Closing the rear of a 52 mm air cylinder, this part takes the hoses and hangs the gripper on its robot, at 6 bar (9 in proof) and 5 to 70 °C; 1,200 a year. From joint face and axis, the tube's mouth narrows from 53.5 to 52 mm over 2 mm, release air leaves at (27.5, 19.5) through a 3.5 × 1.5 mm seal seated in the tube's end, a 4 mm dowel sits at (−25, −21), M4 screw heads bear 8.5 mm back at (±28, ±28), and inside lie a 53 × 1.5 mm seal, a 44 × 36 mm steel ring on the joint face, and a 30 × 19 × 1.5 mm rubber ring that stops the piston 6.2 mm forward, within a 36 mm opening. It needs a central G1/4 thread 12.5 mm long, two throttled G1/8 threads 8.5 mm long for 12.5 mm wide fittings, and on each side two M4 threads 15 mm apart, 8.5 mm back and 35 mm off the axis.

The threads set the thickness. A G1/8 port is drilled 12.3 mm deep, so a 14.5 mm plate keeps a 2.2 mm floor for its 1.5 mm throttle hole, and 1 mm where the release port overlaps the seal's groove. The G1/4 hole goes 17.9 mm deep and would break through. A boss 5.9 mm high inside the cylinder gives it a floor, and the boss's step, 4.7 mm high, carries the rubber ring.

The plate is 6061-T6, milled from both sides, drilled in a jig and anodised. The holes for the three G threads are milled flat at the bottom: at full depth a 118° drill point would reach 2.6 mm further in the ports and 3.5 mm in the G1/4 hole, and break through their 2.2 and 2.5 mm floors. A 52.6 mm spigot, 1.2 mm high, centres it in the tube's mouth and surrounds the steel ring.

The release port sits at y = 17.5, 2 mm off its channel. On the channel's centre its countersink would cut into the 8 mm screw seat. The grip port's throttle is 16.5 mm from the axis, where it opens between the boss and the steel ring. The seal's groove has a 54 mm inner wall, which stretches the ring 2% and keeps it in place during assembly.

The part in FreeCAD (millimetres):

```python
"""Rear plate. End plate with the ports and the holder's thread; the joint face is z = 0."""

import math
import FreeCAD as App
import Part
from FreeCAD import Vector

WIDTH = 70
CORNER = 5.5
PLATE = 14.5
EDGE = 0.5
LEAD = 0.3  # lead-in on spigots, pockets and dowel holes
SPIGOT_H = 2  # the front plate's; its end is the front stop
REAR_SPIGOT = (52.6, 1.2)  # centres the rear plate in the bore's lead-in, with 0.1 a side
MOUNT_PITCH = 15
MOUNT_INSET = 6
MOUNT_THREAD = 6.5  # full thread
M4 = (4, 0.7, 3.3, 4.8)  # to ISO 261
G18 = (9.728, 0.907, 8.8, 10.2)  # G1/8 to ISO 228
G14 = (13.157, 1.337, 11.8, 13.8)  # G1/4 to ISO 228
TAP_LEAD = 2.5  # pitches that the tap goes past the full thread
RUN_OUT = 1.6  # pitches of plain hole under a blind thread
POINT = 118  # drill point
BOSS_H = 8.5
TUBE_L = 43
TIE_PITCH = 56
TIE_HOLE = 4.5
TIE_SEAT_D = 8
TIE_SEAT_H = 6
DOWEL_AT = (-25, -21)  # on no mirror line, so tube and plates go together one way only
DOWEL_D = 4  # too thick to enter the air channel
DOWEL_PRESS = 3.98  # reamed, in the plates
DOWEL_PILOT = 3.8
DOWEL_DEPTH = 4.5
REAM_ROOM = 0.6
GRIP_AT = (19.5, 0)
RELEASE_AT = (27.5, 17.5)
CHANNEL_AT = (27.5, 19.5)
PORT_THREAD = 8.5  # full thread, to ISO 1179-1
THROTTLE = 1.5  # in each port's floor: 0.2 s a stroke, and a landing under 0.25 m/s even after venting
THROTTLES = ((16.5, 0), CHANNEL_AT)
HOLDER_THREAD = 12.5  # full thread for the robot's holder, to ISO 1179-1
COVER_GROOVE = (2, 1.2)  # in the plates; 20% squeeze
COVER_ROOT = 54  # the groove's inner wall: 2% of stretch keeps the ring on it
STROKE = 25
PISTON_L = 14.5
DAMPER_T = 1.5
REAR_DAMPER = (19, 30)
SEAT_PLAY = 0.4  # round the keeper and the rear damper
REAR_ROOM = 0.3  # what the rear damper may give before the piston meets the rear plate's boss
LATCH = (36, 44)  # of the ring magnet and its keeper
LATCH_H = 4
LATCH_PLAY = 0.2
LATCH_SINK = 0.2
LATCH_BED = (42, 0.5)  # step under the ring magnet: its flexible bond line lets the warm piston grow under the brittle ring
TUBE_AT = BOSS_H + PLATE
REAR_AT = TUBE_AT + TUBE_L
SHOULDER_AT = TUBE_AT + SPIGOT_H + STROKE
PISTON_END = SHOULDER_AT + PISTON_L
LATCH_SEAT = (LATCH[1] + LATCH_PLAY, LATCH_H + LATCH_SINK)
LATCH_AT = PISTON_END - LATCH_SEAT[1]
REAR_STOP_AT = LATCH_AT - LATCH_BED[1]
HOLDER_BOSS = (REAR_DAMPER[0] - SEAT_PLAY, REAR_AT - REAR_STOP_AT - REAR_ROOM)
DAMPER_BOSS = (REAR_DAMPER[1] + SEAT_PLAY, REAR_AT - REAR_STOP_AT - DAMPER_T)
KEEPER_SEAT = LATCH[1] + SEAT_PLAY
COVER_SEAT = (COVER_ROOT, COVER_ROOT + 2 * COVER_GROOVE[0])
TIES = [(sx * TIE_PITCH / 2, sy * TIE_PITCH / 2) for sx, sy in ((1, 1), (-1, 1), (-1, -1), (1, -1))]
SIDES = (0, 90, 180, 270)


def tap_depth(thread, full):
    """How far the tap's tip goes, for that length of full thread."""
    return round(full + TAP_LEAD * thread[1], 1)


def drill_depth(thread, full):
    """Full-diameter depth of the tap drill under a blind thread."""
    return round(tap_depth(thread, full) + RUN_OUT * thread[1], 1)


def point_length(d, angle=POINT):
    return d / 2 / math.tan(math.radians(angle / 2))


def turned(points):
    """A solid of revolution about z through (radius, z) points."""
    profile = Part.makePolygon([Vector(r, 0, z) for r, z in points + points[:1]])
    return Part.Face(profile).revolve(Vector(0, 0, 0), Vector(0, 0, 1), 360)


def stepped_hole(d, depth, core, core_depth, mouth, flat=False):
    """A countersunk blind hole from z = 0 down, which ends in its pilot drill."""
    tip = core_depth + (0 if flat else point_length(core))
    return turned([(0, 0), (mouth / 2, 0), (d / 2, (d - mouth) / 2), (d / 2, -depth), (core / 2, -depth), (core / 2, -core_depth), (0, -tip)])


def tapped_hole(thread, full, flat=False):
    return stepped_hole(thread[0], tap_depth(thread, full), thread[2], drill_depth(thread, full), thread[3], flat)


def dowel_hole():
    return stepped_hole(DOWEL_PRESS, DOWEL_DEPTH, DOWEL_PILOT, DOWEL_DEPTH + REAM_ROOM, DOWEL_D + 2 * LEAD)


def face_groove(sizes, depth):
    """A ring groove between two diameters, from z = 0 down."""
    return turned([(sizes[0] / 2, 0), (sizes[1] / 2, 0), (sizes[1] / 2, -depth), (sizes[0] / 2, -depth)])


def side_places(z):
    """Mouths of a plate's eight mounting threads, each with its z pointing outward."""
    outward = App.Rotation(Vector(0, 1, 0), 90)
    return [
        App.Placement(Vector(0, 0, 0), App.Rotation(Vector(0, 0, 1), side))
        * App.Placement(Vector(WIDTH / 2, way * MOUNT_PITCH / 2, z), outward)
        for side in SIDES
        for way in (-1, 1)
    ]


def plate_blank():
    h = WIDTH / 2
    c = h - CORNER
    corners = [(h, -c), (h, c), (c, h), (-c, h), (-h, c), (-h, -c), (-c, -h), (c, -h)]
    outline = Part.makePolygon([Vector(x, y, 0) for x, y in corners + corners[:1]])
    plate = Part.Face(outline).extrude(Vector(0, 0, PLATE))
    return plate.makeChamfer(EDGE, [e for e in plate.Edges if e.BoundBox.ZLength < 0.01])


blank, mount, dowel = plate_blank(), tapped_hole(M4, MOUNT_THREAD), dowel_hole()
port, holder = tapped_hole(G18, PORT_THREAD, flat=True), tapped_hole(G14, HOLDER_THREAD, flat=True)
groove = face_groove(COVER_SEAT, COVER_GROOVE[1])
plate = blank.cut([mount.transformed(place.toMatrix()) for place in side_places(PLATE - MOUNT_INSET)])

# Spigot round the keeper; a stepped boss carries the damper and gives the holder's thread its depth
r, height = REAR_SPIGOT[0] / 2, REAR_SPIGOT[1]
spigot = turned([(KEEPER_SEAT / 2, 0), (r, 0), (r, LEAD - height), (r - LEAD, -height), (KEEPER_SEAT / 2, -height)])
r, height = HOLDER_BOSS[0] / 2, HOLDER_BOSS[1]
boss = turned([
    (0, 0),
    (DAMPER_BOSS[0] / 2, 0),
    (DAMPER_BOSS[0] / 2, -DAMPER_BOSS[1]),
    (r, -DAMPER_BOSS[1]),
    (r, LEAD - height),
    (r - LEAD, -height),
    (0, -height),
])
plate = plate.fuse([spigot, boss]).removeSplitter()

upward = App.Rotation(Vector(1, 0, 0), 180)
cuts = [
    groove.transformed(App.Placement(Vector(0, 0, 0), upward).toMatrix()),
    dowel.transformed(App.Placement(Vector(*DOWEL_AT, 0), upward).toMatrix()),
]
# Screw seats, G1/8 ports with their throttles, and the G1/4 holder thread
for at in TIES:
    cuts.append(Part.makeCylinder(TIE_HOLE / 2, PLATE, Vector(*at, 0)))
    cuts.append(Part.makeCylinder(TIE_SEAT_D / 2, TIE_SEAT_H, Vector(*at, PLATE - TIE_SEAT_H)))
for at in (GRIP_AT, RELEASE_AT):
    cuts.append(port.translated(Vector(*at, PLATE)))
for at in THROTTLES:
    cuts.append(Part.makeCylinder(THROTTLE / 2, PLATE, Vector(*at, 0)))
cuts.append(holder.translated(Vector(0, 0, PLATE)))
for tool in cuts:
    plate = plate.cut(tool)

result = plate.removeSplitter()
Part.show(result)
```
